This vessel carries a drone's pesticide; 100 are needed a year. Heights are above ground, the rest from the aircraft's centre, nose toward -y. Four 10 mm pillars at x ±182, y ±70 hold it between tabs at 338 mm and 20 mm washers at 288 mm; a front one may carry 520 N. A 172 x 200 x 120 mm battery, centred at y 3, lies in its top with its base at 410 mm, under a shell at 592 mm. The legs' inner faces stand at x ±208 at 338 mm. A fogger reaches 150 mm height in front. A 112 mm threaded filler neck points up, tilted 30° forward; a 36 mm outlet neck points down at y -4. Pump, meter and three valves hang from twelve M4 screws at 262 mm; four more hold the battery's tray. Liquid rated 25 kg; rain and 40 K temperature swings.

Rotational moulding in HDPE gives a closed, chemical-proof body with a simple two-part mould, which suits 100 a year. The wall is 3 mm and corners are rounded by 12 mm so that the melt covers them evenly.

The room between legs, battery and pump gives about 18 L, so the 25 kg rating is not filled. A belt reaches out to the pillars. Its four tunnels taper from 14 to 15.5 mm, so they draw, and leave at least 2 mm round each pillar; over 364 mm, 40 K moves HDPE by about 2.2 mm in all.

The battery's pocket is 178 x 206 mm with its floor at 400 mm, and a channel to the rear drains rain. The floor runs into a sump above the outlet. The filler neck's underside falls at about 30° toward the body and meets the front wall where that is widest, at about 300 mm, so the neck drains and the mould still draws, but for the neck's two lower corners. These meet the wall up to 17 mm higher, where it leans back, and leave undercuts of up to about 5 mm that the warm wall must spring out of; settle this with the moulder before the mould is made. A neck that ended square to its axis would dip inside to about 285 mm in front of a sill at 300 mm and keep some 40 mL of pesticide. Sixteen blind pockets take heat-set inserts, so no screw pierces the wall. Both spouts come out closed, are opened to 92 and 25 mm, and get their threaded necks welded on.

CAD program (FreeCAD, mm):

```python
"""Tank."""

import math
import FreeCAD as App
import Part
from FreeCAD import Vector

LEG_Y = 70
TANK_WALL, TANK_ROUND, TANK_BLEND, NECK_BLEND = 3, 12, 6, 2
TANK_BODY = [(274, 144, -172, 150, 50), (300, 162, -190, 168, 60), (422, 136, -146, 140, 34)]
TANK_BELT = [(300, 190, -96, 96, 18), (326, 189, -95, 95, 18)]
TANK_SUMP = [(246, 36, -40, 32, 14), (284, 100, -66, 58, 26)]
TANK_NECK = [(-192, 55, 0, 110, 20), (-100, 54, -50, 112, 24), (-46, 48, -48, 48, 26)]  # along the filler's axis; its lowest front edge lies inside the body, so that the underside drains
TANK_WELL, WELL_ROUND = [(406, 83, -94, 100, 3), (450, 84.5, -95.5, 101.5, 3)], 6  # the battery's pocket
TANK_DRAIN = [(392, 12, 30, 220, 3), (450, 14, 28, 220, 3)]  # lets rain out of the pocket
LEDGE_Z, BELT_Z, WELL_Z, TANK_FLOOR, SUMP_Z = 338, 288, 400, 262, 234
FILLER, FILLER_TILT, FILLER_D, FILLER_Z = (0, -283, 470), 30, 108, -6
FILLER_RING = 22
OUTLET_Y, OUTLET_D, OUTLET_Z = -4, 44, 226
HANGER_X = 182
TUNNEL_D = (14, 15.5)
INSERT_D, INSERT_L, POCKET_L = 5.6, 8, 10  # heat-set inserts M4
TRAY_SCREWS = (38, 76)
BATTERY_Y = 3
PUMP_AT, PUMP_SCREWS = (20, -128), (30, 24)
METER_AT, VALVE_AT, SPRAY_AT, SOLENOID_AT, LINE_SCREW = (-84, -98), (-116, -30), (116, -104), (118, 24), 16
BOTH = (1, -1)


def rod(d, start, end):
    way = Vector(*end) - Vector(*start)
    return Part.makeCylinder(d / 2, way.Length, Vector(*start), way)


def grid(x, y):
    return [(a * x, b * y) for a in BOTH for b in BOTH]


def polygon(points):
    return Part.makePolygon([Vector(*p) for p in points + points[:1]])


def turned(profile):
    """Revolves (radius, z) about z."""
    face = Part.Face(polygon([(r, 0, z) for r, z in profile]))
    return face.revolve(Vector(0, 0, 0), Vector(0, 0, 1), 360)


def toward(at, way):
    """Places a piece that is drawn along z: its origin at a point, its z axis toward a direction."""
    return App.Placement(Vector(*at), App.Rotation(Vector(0, 0, 1), Vector(*way)))


FILLER_PLACE = App.Placement(Vector(*FILLER), App.Rotation(Vector(1, 0, 0), FILLER_TILT))


def rounded_body(rows, radius):
    """Chamfered boxes lofted level to level, and grown by a radius."""
    levels = [polygon([(w - c, a, z), (w, a + c, z), (w, b - c, z), (w - c, b, z), (c - w, b, z), (-w, b - c, z), (-w, a + c, z), (c - w, a, z)]) for z, w, a, b, c in rows]
    return Part.makeLoft(levels, True, True).makeOffsetShape(radius, 1e-4, inter=True, join=0)


HANGERS = grid(HANGER_X, LEG_Y)
TRAY_INSERTS = [(x, y + BATTERY_Y, WELL_Z) for x, y in grid(*TRAY_SCREWS)]
FLOOR_INSERTS = [(PUMP_AT[0] + x, PUMP_AT[1] + y, TANK_FLOOR) for x, y in grid(*PUMP_SCREWS)]
FLOOR_INSERTS += [(x + s * LINE_SCREW, y, TANK_FLOOR) for x, y in (METER_AT, VALVE_AT, SPRAY_AT, SOLENOID_AT) for s in BOTH]


def end_edges(shape, z):
    """The edges that lie at a height."""
    return [e for e in shape.Edges if abs(e.CenterOfMass.z - z) < 1e-6]


def insert_pocket(mouth, way, wall):
    """The pocket for a knurled heat-set insert; with a wall, the boss that the melt builds over it."""
    r = INSERT_D / 2 + wall
    pocket = rod(2 * r, (0, 0, -1), (0, 0, POCKET_L + wall))
    pocket = pocket.makeFillet(wall + POCKET_L - INSERT_L, end_edges(pocket, POCKET_L + wall))
    if wall:
        foot = turned([(0, -1), (r + 1, -1), (r + 1, wall), (r, wall + 1), (0, wall + 1)])
        pocket = pocket.fuse(foot).removeSplitter()
    return pocket.transformed(toward(mouth, way).toMatrix())


def tunnel(wall):
    """A hanger pillar's way through the tank's belt; with a wall, the tube that the melt builds round it."""
    low, high = (d / 2 + wall for d in TUNNEL_D)
    way = turned([(0, BELT_Z), (low, BELT_Z), (high, LEDGE_Z), (0, LEDGE_Z)])
    if wall:
        for r, z, s in ((low, BELT_Z, 1), (high, LEDGE_Z, -1)):
            foot = turned([(0, z), (r + 1, z), (r + 1, z + wall * s), (r - 1, z + (wall + 2) * s), (0, z + (wall + 2) * s)])
            way = way.fuse(foot).removeSplitter()
    return way


def spout(d, z0, z1, wall):
    """A closed neck along z, as it comes out of the mould."""
    end = z1 - math.copysign(wall, z1 - z0)
    neck = rod(d - 2 * wall, (0, 0, z0), (0, 0, end))
    if wall:
        neck = neck.makeChamfer(0.8, end_edges(neck, end))
    return neck


def seam_edges(body, lump):
    """The edges where a lump's skin meets the rest of the body: on its faces, but not on its own edges."""
    skin = lump.Shells[0]
    own = Part.Compound([e for e in lump.Edges if not e.Degenerated])
    found = []
    for edge in body.Edges:
        if edge.Degenerated:
            continue
        middle = Part.Vertex(edge.valueAt((edge.FirstParameter + edge.LastParameter) / 2))
        if middle.distToShape(skin)[0] < 0.002 and middle.distToShape(own)[0] > 0.002:
            found.append(edge)
    return found


def blend_in(body, lump, radius):
    body = body.fuse(lump)
    return body.makeFillet(radius, seam_edges(body, lump))


def tank_body(wall=0.0):
    filler = FILLER_PLACE.toMatrix()
    body = rounded_body(TANK_BODY, TANK_ROUND - wall)
    for lump in (rounded_body(TANK_BELT, TANK_ROUND - wall), rounded_body(TANK_NECK, TANK_ROUND - wall).transformed(filler)):
        body = blend_in(body, lump, TANK_BLEND + wall)
    for lump in (
        rounded_body(TANK_SUMP, TANK_ROUND - wall),
        spout(FILLER_D, -50, FILLER_Z - FILLER_RING, wall).transformed(filler),
        spout(OUTLET_D, SUMP_Z + 10, OUTLET_Z, wall).translated(Vector(0, OUTLET_Y, 0)),
    ):
        body = blend_in(body, lump, NECK_BLEND + wall)
    for rows in (TANK_DRAIN, TANK_WELL):
        hollow = rounded_body(rows, WELL_ROUND + wall)
        body = body.cut(hollow)
        body = body.makeFillet(TANK_BLEND - wall, seam_edges(body, hollow))
    body = body.cut([tunnel(wall).translated(Vector(x, y, 0)) for x, y in HANGERS])
    return body.cut([insert_pocket(mouth, (0, 0, way), wall) for way, mouths in ((-1, TRAY_INSERTS), (1, FLOOR_INSERTS)) for mouth in mouths])


FILLER_BORE, OUTLET_BORE = FILLER_D - 16, 25

tank = tank_body().cut(tank_body(TANK_WALL))
filler_bore = rod(FILLER_BORE, (0, 0, FILLER_Z - FILLER_RING - 6), (0, 0, FILLER_Z))
tank = tank.cut(filler_bore.transformed(FILLER_PLACE.toMatrix()))
tank = tank.cut(rod(OUTLET_BORE, (0, OUTLET_Y, OUTLET_Z), (0, OUTLET_Y, OUTLET_Z + 6)))

result = tank
Part.show(result)
```
